A ball nut travels 500 mm inside a leg and must not turn with its screw. Please design the arm that stops it; we need 120 a year.

Take the screw axis as datum. The nut has a 40 mm body and a 62 mm flange with four M6 holes on a 51 mm circle, at 45° to x. A 62 mm round rod holder clamps against the arm's other face. Two 16 mm guide bars stand at x = ±50, y = 0; the bushes for them measure 16 × 18 × 10 mm.

Screw torque reaches 18 N m. At either end of travel the arm runs into a 30 mm buffer round each bar, with up to 13 kN on the pair. It must also trip inductive switches at x = 49, whose faces lie at y = 25 and which sense steel at up to 8 mm. Free room: x = ±85, y = -35 to +37, apart from the switches and what else stands on the wall at y = 37: the bar clamps' feet, at x = ±21.5 to ±36.5, reach in to y = 27, an M12 screw head at x = 47 or -47 to y = 25, and rivet nuts at x = ±21, ±63 and ±82 to y = 31.

The torque is the small load: 18 N m over bars 100 mm apart is 180 N on each. The buffers decide the section. Each pushes 6.5 kN at 50 mm from the axis, while the nut and holder clamp the arm out to 31 mm. That gives 6.5 kN × 19 mm = 124 N m on a section 42 × 10 mm, or about 175 MPa, so I choose S235 plate. Steel also trips the switches.

The plate is 10 mm thick, which matches the bushes' length. It is laser cut; the bush seats are then reamed to 18 mm, because a cut edge is too rough for a press fit.

The ends are 42 mm wide and reach x = ±65, so they cover the 30 mm buffers completely. Their edge at y = 21 passes the switches and the M12 head with 4 mm of gap. The middle widens to 62 mm round the nut's screws; its flanks slant from (±12, 31) to (±26, 21), and so pass the corners of the clamps' feet with 2.3 mm and the rivet nuts with 3 mm. The 40.3 mm centre hole slips over the nut.

The part in build123d (millimetres):

```python
"""Carriage arm."""

import math
from functools import cache
from build123d import *

FORE, AFT, LEFT, RIGHT, UP, DOWN = (Vector(v) for v in ((-1, 0, 0), (1, 0, 0), (0, -1, 0), (0, 1, 0), (0, 0, 1), (0, 0, -1)))
CLEAR = {3: 3.4, 4: 4.5, 5: 5.5, 6: 6.6, 8: 9, 10: 11, 12: 13.5}
LEAD_IN = 0.5  # chamfer at the mouth of every seat and reamed hole
NUT_D = 40
NUT_PCD = 51
ARM_T = 10
BAR_D = 16
BAR_X = 50


def sin(degrees):
    return math.sin(math.radians(degrees))


def cos(degrees):
    return math.cos(math.radians(degrees))


def polar(r, angle, centre=(0, 0)):
    return centre[0] + r * cos(angle), centre[1] + r * sin(angle)


def mirrored(half):
    """A whole outline from its half at +x."""
    return [*half, *((-p[0], *p[1:]) for p in reversed(half))]


def facing(at, way, x=None):
    """A place whose z points that way."""
    return Location(Plane(origin=Vector(at), z_dir=Vector(way), x_dir=x and Vector(x)))


NUT_HOLES = [polar(NUT_PCD / 2, a) for a in (45, 135, 225, 315)]


def outline_of(plane, outline, holes=(), windows=(), slots=()):
    """A sketch. A corner is (x, y) or (x, y, radius); holes are (diameter, centres), slots (width, points along the slot)."""
    with BuildSketch(plane) as sketch:
        for k, loop in enumerate((outline, *windows) if outline else ()):
            Polygon(*(p[:2] for p in loop), align=None, mode=Mode.SUBTRACT if k else Mode.ADD)
            for x, y, r in (p for p in loop if len(p) > 2 and p[2]):
                fillet(sketch.vertices().sort_by_distance((x, y, 0))[0], r)
        for d, centres in holes:
            with Locations(*centres):
                Circle(d / 2, mode=Mode.SUBTRACT)
        for width, path in slots:
            SlotArc(Edge.make_three_point_arc(*path) if len(path) == 3 else Edge.make_line(*path), width, mode=Mode.SUBTRACT if outline else Mode.ADD)
    return sketch.sketch


def wall(plane, t, outline, holes=(), windows=(), slots=(), mode=Mode.ADD):
    """A flat wall, t thick, on the plane's upper side."""
    extrude(outline_of(plane, outline, holes, windows, slots), amount=t, dir=plane.z_dir, mode=mode)


def peg(d, length, way, *spots, mode=Mode.ADD):
    with Locations(*(facing(p, way) for p in spots)):
        Cylinder(d / 2, length, align=(Align.CENTER, Align.CENTER, Align.MIN), mode=mode)


def drill(d, depth, way, *spots):
    peg(d, depth, way, *spots, mode=Mode.SUBTRACT)


def lead_in(d, way, *spots):
    """Chamfers the mouths of holes that run that way from these spots."""
    for p in spots:
        spin([(0, 0), (d / 2 + LEAD_IN, 0), (d / 2, LEAD_IN), (0, LEAD_IN)], facing(p, way), Mode.SUBTRACT)


def ream(d, depth, way, *spots):
    """Through holes with a lead-in at both ends."""
    drill(d, depth, way, *spots)
    lead_in(d, way, *spots)
    lead_in(d, -way, *(Vector(p) + way * depth for p in spots))


def spin(profile, place=Location(), mode=Mode.ADD):
    """A profile of (radius, z), revolved about the place's z."""
    frame = Plane(place)
    revolve(outline_of(Plane(frame.origin, x_dir=frame.x_dir, z_dir=-frame.y_dir), profile), Axis(frame.origin, frame.z_dir), mode=mode)


@cache
def make_carriage_arm():
    """Runs on the guide bars, keeps the nut from turning and works the limit switches"""
    with BuildPart() as part:
        wall(Plane.XY, ARM_T, mirrored([(12, -31, 15), (26, -21, 10), (BAR_X + 15, -21, 8), (BAR_X + 15, 21, 8), (26, 21, 10), (12, 31, 15)]),
             holes=[(NUT_D + 0.3, [(0, 0)]), (CLEAR[6], NUT_HOLES)])
        ream(BAR_D + 2, ARM_T, UP, (-BAR_X, 0, 0), (BAR_X, 0, 0))
    return part.part


result = make_carriage_arm()
```
